12,000 a year of these, three to a gearbox. Each planet runs between a sun of 7 teeth (shift +0.7, 2.94 mm over the tips) and a fixed ring of 63 teeth (shift −0.7). Both are module 0.3 and 20°, and the planets' centres lie 5.25 mm from the sun's axis. The closest two planets are 9.0 mm apart, centre to centre.

Each one turns on a 3 mm pin through a sintered bronze bush, 5 mm long and 5.015 mm outside, which is sized on a mandrel as it goes in. Between the thrust faces there are 5.2 mm.

At peak torque the pin carries 41 N, half of it from each mesh, in both directions. Speed on the pin is up to about 340 rpm. The sun's teeth are cut at full thickness, and its mesh needs 0.018 mm of backlash. Sun and ring are pushed in from the same end, and the planets are picked up either way round. Grease for life.

The ring has 63 teeth and the sun 7, so the planet has (63 − 7) / 2 = 28. A profile shift of −0.7 balances the sun's +0.7 and keeps the 5.25 mm centre distance. The tips are then 8.58 mm across, and the closest planets clear each other by 0.4 mm.

The sun has no backlash of its own, so these teeth are cut 0.018 mm thinner. The planet is 5 mm wide, which leaves 0.1 mm at each thrust face.

It is turned and hobbed in 16MnCr5, then case-hardened, as every tooth is loaded on both flanks. Both faces and the 5 mm bore are ground afterwards, because hardening moves them and the bush needs a true hole. Under the tooth roots 1.1 mm of rim is left round the bush.

Both ends of the teeth have 0.3 mm chamfers, so sun and ring find their way in whichever way round the planet is fitted.

CAD program (build123d, mm):

```python
"""Planet gear. Its teeth give the sun's backlash, and are chamfered at both ends."""

from math import acos, cos, degrees, pi, radians, sin, tan
from build123d import *

LEAD_IN = 0.3
MODULE = 0.3
PRESSURE_ANGLE, SHIFT = 20, 0.7  # the shift frees the sun of undercut and keeps the contact off its base circle
PLANET_TEETH = 28
SUN_BACKLASH = 0.018
PLANET_D = MODULE * (PLANET_TEETH + 2 - 2 * SHIFT)
PLANET_W = 5
PLANET_BORE = 5


def polar(radius, angle):
    return radius * cos(radians(angle)), radius * sin(radians(angle))


def half_section(*corners):
    """Half the section of a round piece, from (diameter, z) corners; a third number chamfers that corner."""
    with BuildSketch(Plane.XZ) as half:
        Polygon(*[(d / 2, z) for d, z, *_ in corners], align=None)
        for d, z, *size in corners:
            if size:
                chamfer(half.vertices().sort_by_distance((d / 2, z))[0], size[0])
    return half.sketch


def gear_outline(teeth, shift, root_d, tip_d, thinner, arcs=1):
    """Involute spur teeth, the first one on +x, with so many arcs to a flank; below the base circle the flanks are radial."""
    angle = radians(PRESSURE_ANGLE)
    base = MODULE * teeth / 2 * cos(angle)
    root, tip = root_d / 2, tip_d / 2
    start = max(base, root)

    def flank(radius, side, middle):
        roll = acos(base / max(radius, start))
        half = (pi / 2 + 2 * shift * tan(angle) - thinner / MODULE) / teeth + tan(angle) - angle - tan(roll) + roll
        return polar(radius, middle + side * degrees(half))

    radii = [start + (tip - start) * (k / (2 * arcs)) ** 1.2 for k in range(2 * arcs + 1)]
    with BuildSketch() as outline:
        with BuildLine():
            for k in range(teeth):
                here, ahead = k * 360 / teeth, (k + 1) * 360 / teeth
                ThreePointArc(flank(tip, -1, here), polar(tip, here), flank(tip, 1, here))
                ThreePointArc(flank(root, 1, here), polar(root, (here + ahead) / 2), flank(root, -1, ahead))
                for side in (-1, 1):
                    for first in range(0, 2 * arcs, 2):
                        ThreePointArc(*[flank(radius, side, here) for radius in radii[first:first + 3]])
                    if root < start:
                        Line(flank(root, side, here), flank(start, side, here))
        make_face()
    return outline.sketch


face = PLANET_D - 2 * LEAD_IN
with BuildPart() as planet:
    extrude(gear_outline(PLANET_TEETH, -SHIFT, PLANET_D - 4.5 * MODULE, PLANET_D, SUN_BACKLASH), PLANET_W)
    revolve(half_section((PLANET_BORE, 0, LEAD_IN), (face + 2, 0, 1), (face + 2, PLANET_W, 1), (PLANET_BORE, PLANET_W, LEAD_IN)), Axis.Z, mode=Mode.INTERSECT)

result = planet.part
```
